In a toy-sized gearbox this gear turns the drive through a right angle and passes it on. It runs free on a 2 mm steel pin; heights along the pin are from the motor's axis. The motor's acetal pinion has 9 teeth of module 0.5, shifted by 0.4, with tips at 2.9 mm radius, and lies 6 to 11 mm out from the pin; the reduction is 28:9. The next gear, also acetal, has 33 teeth of module 0.5, shifted by -0.35, between heights -0.8 and 0.8 on an axle 11 mm away, and is to be driven 3 to 1. A post at -6 and another gear's hub at 2.05 bound it, and a 5.2 mm hub on that axle stands beside it below -0.95. It turns at 3,100 rpm and sees 11 mN m at stall, greased. Yearly need: 80,000.

Both mates are acetal, so I mould this one in PA6 to keep unlike plastics in mesh. It has 28 face teeth below the motor pinion and an 11-tooth spur pinion above them, in one piece.

The face teeth are only 1 mm wide, from 6.9 to 7.9 mm radius. Over that width their flanks already go from 18 to 34 degrees, so more width would add little useful tooth. The disc is 16 mm across and clears the neighbouring hub by 0.4 mm.

Tipping would lift the face teeth out of mesh. A hub below and a collar above therefore stretch the bore to 7.9 mm. With 0.1 mm of play on the pin, the rim can move by about 0.1 x 7.9 / 7.9 = 0.1 mm, against teeth 1.15 mm high. Hub and collar, 4.4 mm across, also take the end thrust, with 0.15 mm free at the top.

The part in CadQuery (millimetres):

```python
"""Crown gear."""

import math
import cadquery as cq

DRAFT = 1
LEAD_IN = 0.3
PIN_PLAY = 0.1
IDLER_D = 2
CROWN_SEAT_Z, CROWN_PLAY = 6, 0.02  # how far the post's top lies below the motor's axis; the play between it and this gear's hub


class Teeth:
    def __init__(self, module, count, shift, addendum, dedendum):  # the last three in modules
        self.module = module
        self.count = count
        self.shift = shift
        self.addendum = addendum
        self.dedendum = dedendum


MOTOR_PINION = Teeth(0.5, 9, 0.4, 0.9, 1.3)
FAST_PINION = Teeth(0.5, 11, 0.35, 1, 1.35)
PRESSURE_ANGLE, BACKLASH, ROOT_FILLET = 20, 0.04, 0.35  # the backlash comes off each tooth; the fillet is in modules
CROWN_TEETH, CROWN_D, CROWN_RADII = 28, 16, (6.9, 7.4, 7.9)  # inner end, middle and outer end of the face teeth
CROWN_BACK, CROWN_ROOT, CROWN_TIP, CROWN_PINION_TOP, CROWN_TOP = -4.5, -3.05, -1.9, 1.2, 1.9
IDLER_HUB_D = 4.4
CROWN_BOTTOM = CROWN_PLAY - CROWN_SEAT_Z


def polar(radius, degrees):
    return radius * math.cos(math.radians(degrees)), radius * math.sin(math.radians(degrees))


def rise(length, degrees=DRAFT):
    return length * math.tan(math.radians(degrees))


def base_radius(teeth):
    return teeth.module * teeth.count / 2 * math.cos(math.radians(PRESSURE_ANGLE))


def tooth_half_angle(teeth, radius):
    """Half the angle, in degrees, that an involute tooth fills at this radius."""
    alpha, phi = math.radians(PRESSURE_ANGLE), math.acos(min(1, base_radius(teeth) / radius))
    thickness = teeth.module * (math.pi / 2 + 2 * teeth.shift * math.tan(alpha)) - BACKLASH
    return math.degrees(thickness / (teeth.module * teeth.count) + math.tan(alpha) - alpha - math.tan(phi) + phi)


def ring(tooth, count):
    """Copies of a tooth, evenly spaced about the z axis."""
    return cq.Workplane("XY").polarArray(0, 0, 360, count).eachpoint(lambda loc: tooth.val().moved(loc))


def spur_gear(teeth, bottom, top):
    """Involute spur teeth, the first of them on +x."""
    tip_r = teeth.module * (teeth.count / 2 + teeth.shift + teeth.addendum)
    root_r = teeth.module * (teeth.count / 2 + teeth.shift - teeth.dedendum)
    foot_r, inside_r = max(root_r, base_radius(teeth)), root_r - teeth.module / 2
    flank = [(r, tooth_half_angle(teeth, r)) for r in (foot_r, (foot_r + tip_r) / 2, tip_r)]
    left, right = [[polar(r, side * angle) for r, angle in flank] for side in (1, -1)]
    tooth = (
        cq.Workplane("XY", origin=(0, 0, bottom))
        .moveTo(*right[0])
        .threePointArc(right[1], right[2])
        .lineTo(*left[2])
        .threePointArc(left[1], left[0])
        .lineTo(*polar(inside_r, flank[0][1]))
        .lineTo(*polar(inside_r, -flank[0][1]))
        .close()
        .extrude(top - bottom)
    )
    return (
        cq.Workplane("XY", origin=(0, 0, bottom))
        .circle(root_r)
        .extrude(top - bottom)
        .union(ring(tooth, teeth.count))
        .edges("|Z")
        .filter(lambda e: abs(math.hypot(e.Center().x, e.Center().y) - root_r) < 0.01)
        .fillet(ROOT_FILLET * teeth.module)
    )


def crown_tooth_section(radius):
    """At each radius a face tooth is the straight-sided rack that rolls on the motor pinion there"""
    rolling_r = radius * MOTOR_PINION.count / CROWN_TEETH
    phi = math.acos(base_radius(MOTOR_PINION) / rolling_r)
    half = rolling_r * math.radians(180 / MOTOR_PINION.count - tooth_half_angle(MOTOR_PINION, rolling_r)) - BACKLASH
    root, tip = [half - (z + rolling_r) * math.tan(phi) for z in (CROWN_ROOT, CROWN_TIP)]
    return [(-root, CROWN_ROOT), (root, CROWN_ROOT), (tip, CROWN_TIP), (-tip, CROWN_TIP)]


def running_bore(pin_d, bottom, top):
    """A gear's bore on its pin, with a lead-in at the top, which meets the pin first."""
    radius = (pin_d + PIN_PLAY) / 2
    return (
        cq.Workplane("XZ")
        .polyline([(0, bottom), (radius, bottom), (radius, top - LEAD_IN), (radius + LEAD_IN / 2, top), (0, top)])
        .close()
        .revolve(360, (0, 0), (0, 1))
    )


sections = [
    cq.Wire.makePolygon([cq.Vector(radius, y, z) for y, z in crown_tooth_section(radius)], close=True)
    for radius in CROWN_RADII
]
tooth = cq.Workplane(obj=cq.Solid.makeLoft(sections, True))

hub_l = CROWN_BACK - CROWN_BOTTOM  # the hub lengthens the bore, which keeps the face teeth from tipping out of mesh
gear = (
    cq.Workplane("XZ")
    .polyline([
        (0, CROWN_BOTTOM),
        (IDLER_HUB_D / 2 - rise(hub_l), CROWN_BOTTOM),
        (IDLER_HUB_D / 2, CROWN_BACK),
        (CROWN_D / 2, CROWN_BACK),
        (CROWN_D / 2, CROWN_ROOT),
        (0, CROWN_ROOT),
    ])
    .close()
    .revolve(360, (0, 0), (0, 1))
    .union(ring(tooth, CROWN_TEETH))
    .union(spur_gear(FAST_PINION, CROWN_ROOT, CROWN_PINION_TOP))
)
# thrust collar against the other gear's hub at 2.05
collar = (
    cq.Workplane("XY", origin=(0, 0, CROWN_PINION_TOP))
    .circle(IDLER_HUB_D / 2)
    .extrude(CROWN_TOP - CROWN_PINION_TOP)
)

result = gear.union(collar).cut(running_bore(IDLER_D, CROWN_BOTTOM, CROWN_TOP))
```
